Carries one motor of a drone on top of its pod. Positions are in mm from the motor's axis, x outward along the arm.

- Pod: four M2.5 studs at (16.5, ±22.5) and (−28.5, ±16), each with a flat seat below and an 8 mm round nut above.
- Motor: four M3 threads on a 25 mm circle, at 45° to the arm; screws come from below.
- The motor draws cooling air from the pod through four openings, 6.5 mm wide and centred on 16.5 mm radius, on and across the arm's line.
- Three phase leads, 2.6 mm thick, rise through the opening at +y and may chafe.
- Load: 24 N thrust and 0.53 N m, with vibration.
- It also covers the pod, whose rim has a 30 mm radius. From x = −38 inward the pod's sleeve for the arm tube stands higher than the plate, which must end short of it.
- 16,000 a year.

Phase leads rub on this plate's edge, so it should be an insulator: phenolic laminate, 2 mm thick, routed from sheet. A metal plate would need a grommet.

The load is small. The two outer studs are nearer the motor's axis and take 7.6 N each, about 15 mm outside the motor's screws, which makes 115 N mm on the 6.4 mm of width between two air openings, or 27 MPa.

Four curved slots, 6.5 mm wide, match the motor's air openings. Each spans 44° between the ends' centres, so the three leads lie side by side in one of them. About 2 mm of laminate remains between a slot and the nearest motor screw's hole; longer slots would eat into that.

The outline is a teardrop of 29.5 mm radius, just inside the pod's rim, with 4.2 mm round each stud so that the 8 mm nuts bear fully. Holes are 2.9 mm for the studs and 3.4 mm for the motor, and there is a 10 mm hole at the centre.

The part in CadQuery (millimetres):

```python
"""Motor plate."""

import math
import cadquery as cq

CLEAR = {2.5: 2.9, 3: 3.4, 4: 4.5}
LAMINATE = 2
POD_R = 30
POD_NECK = 12
POD_SCREWS = [(16.5, -22.5), (16.5, 22.5), (-28.5, 16), (-28.5, -16)]
ESC_BACK = -33
NUT_D = 8
MOTOR_BOLTS = 25
AIRWAY_R = 16.5
AIRWAY_W = 6.5


def polar(r, angle, about=(0, 0)):
    return about[0] + r * math.cos(math.radians(angle)), about[1] + r * math.sin(math.radians(angle))


def bearing(a, b):
    return math.degrees(math.atan2(b[1] - a[1], b[0] - a[0]))


def belt(circles):
    """The outline drawn tight round circles (x, y, r), taken anticlockwise."""
    runs = []
    for a, b in zip(circles, [*circles[1:], circles[0]]):
        normal = bearing(a, b) - math.degrees(math.acos((a[2] - b[2]) / math.dist(a[:2], b[:2])))
        runs.append((polar(a[2], normal, a), polar(b[2], normal, b), normal))
    outline = cq.Workplane("XY").moveTo(*runs[-1][1])
    for (x, y, r), before, after in zip(circles, [runs[-1], *runs], runs):
        if r:
            middle = before[2] + (after[2] - before[2]) % 360 / 2
            outline = outline.threePointArc(polar(r, middle, (x, y)), after[0])
        outline = outline.lineTo(*after[1])
    return outline.close()


def pod_plan(r, boss, back, neck):
    """A teardrop of radius r about the motor's axis, with a round of radius boss at each stud; it ends at x = back, 2 * neck wide."""
    plate = belt(
        [(0, 0, r), (*POD_SCREWS[2], boss), (back, neck, 0), (back, -neck, 0), (*POD_SCREWS[3], boss)]
    ).extrude(LAMINATE)
    for x, y in POD_SCREWS[:2]:
        stud = cq.Workplane(cq.Plane((x, y, 0), (-1, 0, 0), (0, 0, 1))).circle(boss).extrude(LAMINATE)
        plate = plate.union(stud)
    # The inside corners, where the front studs meet the round
    return (
        plate.edges("|Z")
        .filter(lambda e: e.Center().x > 0 and abs(math.hypot(e.Center().x, e.Center().y) - r) < 1e-3)
        .fillet(3.1)
    )


def airways():
    """Four kidney slots between the motor's bolts; the phase leads pass through the one toward +y."""
    inner, outer = AIRWAY_R - AIRWAY_W / 2, AIRWAY_R + AIRWAY_W / 2
    slot = (
        cq.Workplane("XY")
        .moveTo(*polar(outer, -22))
        .threePointArc((outer, 0), polar(outer, 22))
        .threePointArc(polar(AIRWAY_W / 2, 112, polar(AIRWAY_R, 22)), polar(inner, 22))
        .threePointArc((inner, 0), polar(inner, -22))
        .threePointArc(polar(AIRWAY_W / 2, -112, polar(AIRWAY_R, -22)), polar(outer, -22))
        .close()
        .extrude(LAMINATE)
    )
    return [slot.rotate((0, 0, 0), (0, 0, 1), 90 * k) for k in range(4)]


MOTOR_SCREWS = [polar(MOTOR_BOLTS / 2, 45 + 90 * k) for k in range(4)]

plate = pod_plan(POD_R - 0.5, NUT_D / 2 + 0.2, ESC_BACK - 1, POD_NECK)
for airway in airways():
    plate = plate.cut(airway)

result = (
    plate
    .pushPoints([(0, 0)]).circle(5).cutThruAll()
    .pushPoints(POD_SCREWS).circle(CLEAR[2.5] / 2).cutThruAll()
    .pushPoints(MOTOR_SCREWS).circle(CLEAR[3] / 2).cutThruAll()
)
```
